- Lid of a benchtop instrument with electrics beneath. Liquid spilt on top must run off outside. It is wiped with 70% ethanol.
- Datum: the bulkhead's top edge, on which the lid rests, and the cabinet's front plane. Sizes in mm.
- Side panels: 280 over their outer faces, walls ending 1.5 below the datum. Their front flanges lie in the front plane and end 26.5 below.
- Rear panel: outer face 227.5 back, with screw places for M4 16.5 below the datum, 129 either side of the middle. Below them it has the fan's slots and the mains inlet.
- Upper front cover, about 1 kg: it hangs on the lid by two shoulder screws, 100 either side of the middle. Shoulder 4 across, head 7. Hung, they lie 16.5 below the datum; they enter 6 higher. The cover is then screwed to the sides. Its top lies 1.5 above the datum and starts 1 ahead of the front plane; it is open behind, and the lamp is beneath.
- The lid's front must be held down with no screw of its own.
- Quantity: 200 a year.

A lid that sheds liquid wants an unbroken top and skirts outside the walls. I fold it from 1.5 mm DC01 steel, laser-cut, brushed at the edges and powder-coated blue. The side skirts are 30 mm deep, the front and rear ones 26 mm.

A plain folded lid does not keep liquid out. Over the front edge it runs into the 1 mm joint behind the cover and drips towards the lamp, over the rear edge it runs down across the fan's slots and the mains inlet, and at each corner the bends leave an open notch of about 4 mm. So the four corners are welded shut and ground smooth before coating. After it, aluminium bars 8 mm square are bonded along the front and the rear of the top, from side bend to side bend, each on an unbroken bead of silicone. Liquid then leaves over the sides only. Even before any has left, 250 ml stand only 4.3 mm deep on the 207 x 278 mm between the bars.

What is spilt on the cover's own top, level with the lid's, can still run back into the joint, and what falls straight on the joint goes in too. No bar on the lid stops that; the cover must be changed to shed it. I ask its designer for a wall 4 mm thick along the rear edge of its top, with a lip that reaches 14 mm back over the lid's front bar, its underside 10 mm above the lid. The lip then clears the bar by 8 mm as the cover enters and by 2 mm once it hangs. A rib 8 mm high along the front of the cover's top is to keep liquid off the louvres below. Until the cover has both, liquid spilt there can still get in.

Inside, it is 281 mm wide over a 280 mm cabinet. The 0.5 mm at each side takes up the scatter of the bends and the powder.

The front skirt has two keyholes. An 8.5 mm hole passes the 7 mm screw head, and a 5 mm slot below it takes the 4 mm shoulder. The cover is lowered 6 mm and hangs, with about 5 N on each slot. Once it is screwed to the sides it also holds the lid down, because the slot's lower end meets the shoulder after 0.5 mm of lift.

At the rear two 4.5 mm holes share the rear panel's top screws. These places are masked, so that the lid is earthed.

The part in OpenSCAD (millimetres):

```openscad
// Top cap. x = 0 is the cabinet's front plane, with the rear at -x; y = 0 is the middle.
// z is the height above the bench: the brief's datum, the bulkhead's top edge, is at TOP - SHEET = 658.5.

$fn = 96;

HALF = 140;
DEPTH = 226;
TOP = 660;
SHEET = 1.5;
BEND = 2 * SHEET;  // outside radius
FLANGE_Y = 129;
CAP_SKIRT = 30;
CAP_OVER = 2;
CAP_CORNER = 4;
CLEAR_M4 = 4.5;
REAR_Z = 642;
HANGERS = [[-100, 642], [100, 642]];
HANGER_LIFT = 6;
BAR = 8;  // square; keeps liquid from the front and rear edges

half = HALF + CAP_OVER;
back = -DEPTH - 2 * SHEET;
lap = 1;  // overlap of a bend with the sheet on either side
eps = 0.01;

// Quarter bend with its outside corner at the origin.
module bend_profile() {
    intersection() {
        translate([0, -BEND]) square(BEND);
        translate([BEND, -BEND]) difference() {
            circle(BEND);
            circle(BEND - SHEET);
        }
    }
    translate([BEND, -SHEET]) square([lap, SHEET]);
    translate([0, -BEND - lap]) square([SHEET, lap]);
}

// A square bend along x, centred on the outside corner. The parent face runs
// off along +y, the leg down; wings lengthen the leg to close a corner.
module flange(span, length, wing) {
    rotate([90, 0, 90]) {
        linear_extrude(span, center = true)
            bend_profile();
        linear_extrude(span + 2 * wing, center = true)
            translate([0, -length]) square([SHEET, length - BEND]);
    }
}

module side_flanges() {
    difference() {
        for (s = [-1, 1])
            translate([back / 2, s * half, TOP])
                rotate([0, 0, 90 + s * 90])
                    flange(-back - 2 * (BEND + 1), CAP_SKIRT, BEND + 1);

        // rounded lower rear corners
        translate([back, 0, TOP - CAP_SKIRT])
            rotate([90, 0, 0])
                linear_extrude(2 * half + 2, center = true)
                    difference() {
                        translate([-eps, -eps]) square(CAP_CORNER + eps);
                        translate([CAP_CORNER, CAP_CORNER]) circle(CAP_CORNER);
                    }
    }
}

module end_flanges() {
    for (s = [-1, 1])
        translate([s < 0 ? back : 0, 0, TOP])
            rotate([0, 0, s * 90])
                flange(2 * (half - BEND - 1), CAP_SKIRT - CAP_CORNER, 2.2);
}

// The space within two skirts and the top, about an outside corner at the
// origin; r is the bends' outside or inside radius.
module corner_core(r) {
    intersection_for(a = [0, 90])
        rotate([90, 0, a])
            linear_extrude(4 * BEND, center = true)
                hull()
                    for (u = [BEND, 2 * BEND], v = [-BEND, -CAP_SKIRT])
                        translate([u, v]) circle(r);
}

// The corners are welded shut and ground smooth before coating.
module corner_welds() {
    height = CAP_SKIRT - CAP_CORNER;
    for (c = [[back, -half, 0], [0, -half, 90], [0, half, 180], [back, half, 270]])
        translate([c[0], c[1], TOP])
            rotate([0, 0, c[2]])
                difference() {
                    intersection() {
                        corner_core(BEND);
                        translate([0, 0, -height])
                            cube([BEND + lap, BEND + lap, height]);
                    }
                    corner_core(BEND - SHEET);
                }
}

// Aluminium, bonded on with silicone after coating.
module bars() {
    for (x = [back + BEND, -BEND - BAR])
        translate([x, BEND - half, TOP - eps])
            cube([BAR, 2 * (half - BEND), BAR + eps]);
}

module keyhole() {
    hull() {
        circle(d = 5);
        translate([0, HANGER_LIFT]) circle(d = 5);
    }
    translate([0, HANGER_LIFT]) circle(4.25);
}

difference() {
    union() {
        translate([back + BEND, BEND - half, TOP - SHEET])
            cube([-back - 2 * BEND, 2 * (half - BEND), SHEET]);
        side_flanges();
        end_flanges();
        corner_welds();
        bars();
    }

    for (s = [-1, 1])
        translate([back - eps, s * FLANGE_Y, REAR_Z])
            rotate([0, 90, 0])
                cylinder(d = CLEAR_M4, h = SHEET + 2 * eps);

    // keyholes
    translate([-SHEET - eps, 0, 0])
        rotate([90, 0, 90])
            linear_extrude(SHEET + 2 * eps)
                for (p = HANGERS)
                    translate(p) keyhole();
}
```
